- Piston of a single-acting lift cylinder on a forklift mast. Oil pushes from below only.
- Bore 50 mm, stroke 2,100 mm, at most 18 MPa.
- Rod: 40 mm in diameter, flat-ended, with an M16 thread 30 deep. It must sit centrally.
- The joint is made from below with a cap screw, head 24 by 16, on a sealing washer 1.5 thick.
- Available seal: 50 by 42 by 7. Available guide strip: 15 by 1.5.
- At the top of its travel the piston is stopped through a tube of 45 outside and 41 inside, which surrounds the rod.
- At the bottom it rests on a flat base.
- Clean hydraulic oil. 60 a year.

Pressure gives 18 MPa × 1,963 mm² = 35 kN, which during the stroke passes straight into the rod's end. The seat there has 1,016 mm², so it bears only 35 MPa, and ductile iron is ample. Turned from continuous-cast bar, it needs no pattern.

The piston is 50 mm long and 49.7 in diameter. The 0.15 mm gap a side keeps iron off the honed bore, and the guide strip runs there instead. The seal's groove lies 10 mm from the pressure face, the strip's behind it.

A socket 6 mm deep and 40.04 wide centres the rod, so the screw only has to clamp. The screw's head sinks into a 26 mm counterbore, 25 deep, and leaves the lower face flat to rest on the base. The upper rim meets the stop tube on 268 mm². At the top of the travel the whole 35 kN can pass there instead, and bears 132 MPa, which is still well under the 250 MPa proof stress of even a soft ductile iron.

The model, in OpenSCAD:

```openscad
// Side piston.

$fn = 96;

SIDE_INSIDE = 50;
SIDE_ROD = 40;
PISTON_H = 50;
PISTON_GAP = 0.15;
ROD_SOCKET = 6;
PISTON_SEAL = [10, 7, 4];       // z, width, depth
PISTON_GUIDE = [27, 15, 1.5];
CLEAR_16 = 17.5;

// A body of revolution about Z, from [diameter, z] corners.
module turned(profile) {
    rotate_extrude()
        polygon([for (c = profile) [c[0] / 2, c[1]]]);
}

// It runs on its guide ring, and a socket centres it on the rod.
module cylinder_piston(inside, rod) {
    d = inside - 2 * PISTON_GAP;
    socket = rod + 0.04;
    floor_z = PISTON_H - ROD_SOCKET;
    grooves = [
        for (g = [PISTON_SEAL, PISTON_GUIDE])
            each [
                [d, g[0]],
                [inside - 2 * g[2], g[0]],
                [inside - 2 * g[2], g[0] + g[1]],
                [d, g[0] + g[1]]
            ]
    ];

    turned([
        [26, 0],
        [d - 2, 0],
        [d, 1],
        each grooves,
        [d, PISTON_H - 1],
        [d - 2, PISTON_H],
        [socket + 1, PISTON_H],
        [socket, PISTON_H - 0.5],
        [socket, floor_z],
        [CLEAR_16, floor_z],
        [CLEAR_16, 25],
        [26, 25]
    ]);
}

cylinder_piston(SIDE_INSIDE, SIDE_ROD);
```
